This beam carries the two folding arms of a towed survey boat. Measure y from the boat's centre line and z from the hinge axis.

- Forks: 18.2 mm slots with R2 floor corners straddle the beam from y 172 outward and turn 90° down about y ±222. Their inner ends, 38 high with R8 corners, swing in to y ±170.6 on the way. The slot floor, 15.05 from the pivot, must stop the arm at both ends.
- At each pivot: a steel sleeve 12 outside and 13 long, locked by an M4 set screw from above, and a clamp bush 17.7 square that enters 3.5 deep from aft.
- At y ±182: a 6 mm spring plunger from forward, which must ride in by itself as the arm comes level.
- Behind: an aluminium tray, 338 wide over its flanges, with 4 mm walls at y ±121. Each wall has a tenon 10 high and 2 long at z 0.

Worst pull: 1 kN forward on one arm at y 393. River water and silt. 150 a year.

The slots set the ends at 18 thick. I mill the beam from 6061-T6 flat bar, 30 high, which puts its end face and its underside both 15 from the pivot: one stops the arm level, the other folded. The upper corners stay square. A square lower corner would reach 21 mm and jam, so it is rounded to R16. Chamfers of 2.5 clear the slot's R2.

A ramp at 30°, 5 deep, leads the plunger in. It leaves about 1,040 mm³ at the plunger hole, where the pull gives 1,000 N × 211 mm = 211 N m, or 203 MPa against 240.

The tray is welded on, and welding softens the alloy, so the bar is 22 thick between y ±167. The worst pull still gives about 140 MPa at the walls, above the yield of welded metal, so a pull test must clear it. Mortises 2.5 deep take the tenons. The pivot's square pockets have R3.2 corners for the cutter. The bar is anodised after welding.

The thick part stops 2 short of the tray's flanges at each end, to let the forks' heels pass at y ±170.6. Its R3 fillets run out at y ±170 and clear the heels by 0.6. If it were as wide as the flanges, the fillets would run out to y ±172. At the heels they would stand 0.35 proud of the 18 mm ends, and the slot has only 0.2 to spare: the heels would bite 0.15 deep, about 15° below level.

CAD program (build123d, mm):

```python
"""Crossbar. Here x runs across the boat from its centre line (the brief's y), y up from the hinge axis (the brief's z), and z forward from the beam's front face."""

import math
from build123d import *

PORT, STARBOARD = SIDES = (-1, 1)
BAR_T = 18
BAR_H = 30
BAR_R = 16
BAR_BACK, BAR_STEP_R = 4, 3  # thicker between its tongues, where the weld softens it
PIVOT_Y = 222
PLUNGER_Y = 182
SLEEVE_D = 12
SET_SCREW_D = 4
SQUARE = 18
SQUARE_R = 3.2
SQUARE_DEEP = 3.5
PIN_HOLE = 6.1
RAMP_DEEP, RAMP_ANGLE, RAMP_SPAN = 5, 30, (180, 188)  # leads the plunger in as the arm comes level
FORK_W = 38
CHEEK_T = 12
SLOT_R = 2
SLOT_FORE, BAR_CHAMFER = CHEEK_T - FORK_W / 2, SLOT_R + 0.5
TRAY_T = 4
TRAY_W = 246
BACK_W = 334  # the thick part: its end fillets run out short of the forks' heels, which swing in to 170.6
TENON_PLAY = 0.5
MORTISE_L = 15
MORTISE_DEEP = 2.5
LOW, HIGH = (Align.CENTER, Align.CENTER, Align.MIN), (Align.CENTER, Align.CENTER, Align.MAX)


def tan(degrees):
    return math.tan(math.radians(degrees))


def facing(point, z_dir, x_dir=None):
    return Location(Plane(point, x_dir=x_dir, z_dir=z_dir))


def outline(corners):
    """A face through corners (x, y, radius)."""
    with BuildSketch() as face:
        turn = sum(a[0] * b[1] - a[1] * b[0] for a, b in zip(corners, corners[1:] + corners[:1]))
        Polygon(*[c[:2] for c in corners[::1 if turn > 0 else -1]], align=None)
        for x, y, *radius in corners:
            if any(radius):
                fillet(face.vertices().sort_by_distance((x, y, 0))[0], radius[0])
    return face.sketch


def crossbar_outline():
    """Square upper corners stop the arms at level; round lower ones let them fold."""
    end, h = PIVOT_Y + BAR_H / 2, BAR_H / 2
    return outline([(-end, -h, BAR_R), (end, -h, BAR_R), (end, h), (-end, h)])


def square_outline(play=0):
    with BuildSketch() as square:
        RectangleRounded(SQUARE - play, SQUARE - play, SQUARE_R)
    return square.sketch


def mortise_outline():
    with BuildSketch() as mortise:
        SlotOverall(MORTISE_L, TRAY_T + TENON_PLAY, rotation=90)
    return mortise.sketch


def plunger_ramp():
    """A scallop along x, RAMP_DEEP below z = 0."""
    length, rise = RAMP_SPAN[1] - RAMP_SPAN[0], RAMP_DEEP + 0.5
    r = rise / tan(RAMP_ANGLE)
    with BuildPart() as ramp:
        extrude(Plane.YZ * outline([(0, -RAMP_DEEP), (r, 0.5), (-r, 0.5)]), amount=length / 2, both=True)
        for end in SIDES:
            revolve(Plane.YZ.offset(end * length / 2) * outline([(0, -RAMP_DEEP), (-end * r, 0.5), (0, 0.5)]), Axis((end * length / 2, 0, 0), (0, 0, 1)), 180)
    return ramp.part


pivots = [(side * PIVOT_Y, 0) for side in SIDES]
with BuildPart() as bar:
    extrude(crossbar_outline(), amount=-BAR_T)
    chamfer(bar.edges().filter_by(Plane.XY), BAR_CHAMFER)
    with Locations((0, 0, -BAR_T / 2)):
        Box(2 * PLUNGER_Y, BAR_H, BAR_T / 2, align=HIGH)
        Box(BACK_W, BAR_H, BAR_T / 2 + BAR_BACK, align=HIGH)
    fillet([bar.edges().sort_by_distance((side * BACK_W / 2, 0, -BAR_T))[0] for side in SIDES], BAR_STEP_R)
    with Locations((0, 0, -BAR_T)), GridLocations(2 * PLUNGER_Y, BAR_H + 2, 2, 2):  # the aft chamfers run out before the steps
        Cone(BAR_CHAMFER + 1, 0, BAR_CHAMFER + 1, align=LOW, mode=Mode.SUBTRACT)
    for y, d in ((PIVOT_Y, SLEEVE_D), (PLUNGER_Y, PIN_HOLE)):
        with Locations([(side * y, 0) for side in SIDES]):
            CounterSinkHole(d / 2, d / 2 + 0.5, counter_sink_angle=90)
    with BuildSketch(Plane.XY.offset(-BAR_T)), Locations(pivots):
        add(square_outline())
    extrude(amount=SQUARE_DEEP, mode=Mode.SUBTRACT)
    with BuildSketch(Plane.XY.offset(-BAR_T - BAR_BACK)), GridLocations(TRAY_W - TRAY_T, 0, 2, 1):
        add(mortise_outline())
    extrude(amount=MORTISE_DEEP, mode=Mode.SUBTRACT)
    add([Pos(side * sum(RAMP_SPAN) / 2, BAR_H / 2) * plunger_ramp() for side in SIDES], mode=Mode.SUBTRACT)
    with Locations([facing((x, BAR_H / 2, SLOT_FORE), (0, 1, 0)) for x, _ in pivots]):
        Cylinder(SET_SCREW_D / 2, BAR_H / 2, align=HIGH, mode=Mode.SUBTRACT)  # M4

result = bar.part
```
